A drone's front cover stands on a sloping, flat floor plate, and water from daily hosing must not get under its rim. Datum: the line where the slope begins, on the centre plane, measured in the plate's plane with forward positive.

- Rim: 2.5 mm thick. Its outer edge runs through (±146, 4), (±114, 81.5) and (±42, 99) mm, with corner radii of 30, 22 and 22 mm. Other seals take over behind the datum line.
- Gap between rim and plate: 1.36 mm, measured square to the plate, held by the cover's own feet.
- For 64 mm at the front centre the rim is cut away. A window closes the opening from outside, and its lower edge stands 0.5 mm above the plate.

The cover comes off for service and goes back on the same seal. 400 a year.

The gap is set by the cover's feet, so the seal only has to fill it, softly enough not to bow a thin plastic rim. Closed-cell foam does that and doesn't soak up water. At 2 mm thick it is squeezed to 1.36 mm, or by 32 %.

It is one U-shaped strip, laser-cut from sheet, so there are no joints at the corners and no die to pay for. It is glued to the plate and stays there when the cover comes off.

The strip starts within 0.5 mm of the rim's outer edge and is 4.5 mm wide. The rim covers about 2.5 mm of that, and about 2 mm lies inboard, so a cover set down slightly askew still lands on foam.

The weak place is the window. No rim presses the strip for those 64 mm; it only stands behind the 0.5 mm slit under the window's edge. That may stop splashes, but not the daily hosing: the window stands about 0.5 mm in front of the strip, so a jet can run up between them and over the top. A bead of sealant in the slit would bond the cover to the plate. So the cover's designer is asked for a plastic bar across the opening, 63 mm long, 2.5 mm thick and 5 mm high. It is glued to the back of the window and to both sides of the opening, and the glue fills the small gaps at its ends. Its underside slopes with the plate and is flush with the rim's, so the strip, which runs on unbroken below the window, is squeezed to 1.36 mm there too. Without the bar the seal doesn't keep the hosing out. A direct jet still has to be tried.

CAD program (build123d, mm):

```python
"""Nose floor gasket. It lies flat on Z = 0, with the datum line along X and forward toward -Y."""

import math
from build123d import *

ARM_Z = 400  # floor to the arm axes
PLATE_T = 2
FRAME_H = 56  # between the plates
FLOOR_Z = ARM_Z - FRAME_H / 2 - PLATE_T  # underside of the floor plate
DECK_END = 232
FLOOR_BEND_Y = -234
FLOOR_BEND_R = 6
FLOOR_RISE = 14
COVER_X = 146
COVER_STEP, STEP_LEAN = DECK_END + 0.5, 3.1  # for the rear cover's gasket only
COVER_STEP_FOOT = COVER_STEP + (FRAME_H + PLATE_T) * math.tan(math.radians(STEP_LEAN))
NOSE_PLAN = [(COVER_X, -121), (COVER_X, -240), (114, -315), (42, -332)]
NOSE_PLAN_R = 22
RIM_GASKET_T = 2
RIM_GASKET_W = 4.5
TAIL_FROM = 190
TAIL_TO = 292
TAIL_R = 22


def cos(a):
    return math.cos(math.radians(a))


def outline(points, plane=Plane.XY, radius=0):
    """A polygon on a plane; a third number rounds that corner, radius rounds the others."""
    with BuildSketch(plane) as shape:
        Polygon(*[p[:2] for p in points], align=None)
        for p in points:
            if r := p[2] if len(p) > 2 else radius:
                fillet(shape.vertices().sort_by_distance((p[0], p[1], 0))[0], r)
    return shape.sketch


def both_sides(half):
    return [*half, *[(-p[0], *p[1:]) for p in reversed(half)]]


FLANGE = Pos(0, FLOOR_BEND_Y, FLOOR_Z + PLATE_T + FLOOR_BEND_R) * Rot(-FLOOR_RISE, 0, 0) * Pos(0, 0, -FLOOR_BEND_R - PLATE_T)
NOSE_OUTLINE = both_sides([(*p, r) for p, r in zip(NOSE_PLAN, (8, 30, NOSE_PLAN_R, NOSE_PLAN_R))])[::-1]
TAIL_OUTLINE = both_sides([(COVER_X, TAIL_FROM, 6), (COVER_X, TAIL_TO, TAIL_R)])


def rim_gasket_blank(plan, inset, y_from, y_to):
    """A band along a cover's outline."""
    with BuildSketch() as shape:
        for band, mode in ((inset, Mode.ADD), (inset + RIM_GASKET_W, Mode.SUBTRACT)):
            add(offset(outline(plan), -band, mode=Mode.PRIVATE), mode=mode)
        with Locations((0, (y_from + y_to) / 2)):
            Rectangle(3 * COVER_X, abs(y_to - y_from), mode=Mode.INTERSECT)
    return shape.sketch


def floor_gasket_blank(sy):
    on_flange = [(x, (y - FLANGE.position.Y) / cos(FLOOR_RISE), r) for x, y, r in NOSE_OUTLINE]
    return rim_gasket_blank(on_flange, 0.1, 0, -COVER_X) if sy < 0 else rim_gasket_blank(TAIL_OUTLINE, 0.1, COVER_STEP_FOOT, TAIL_TO)


blank = floor_gasket_blank(-1)

with BuildPart() as gasket:
    extrude(blank, RIM_GASKET_T, dir=(0, 0, 1))

result = gasket.part
```
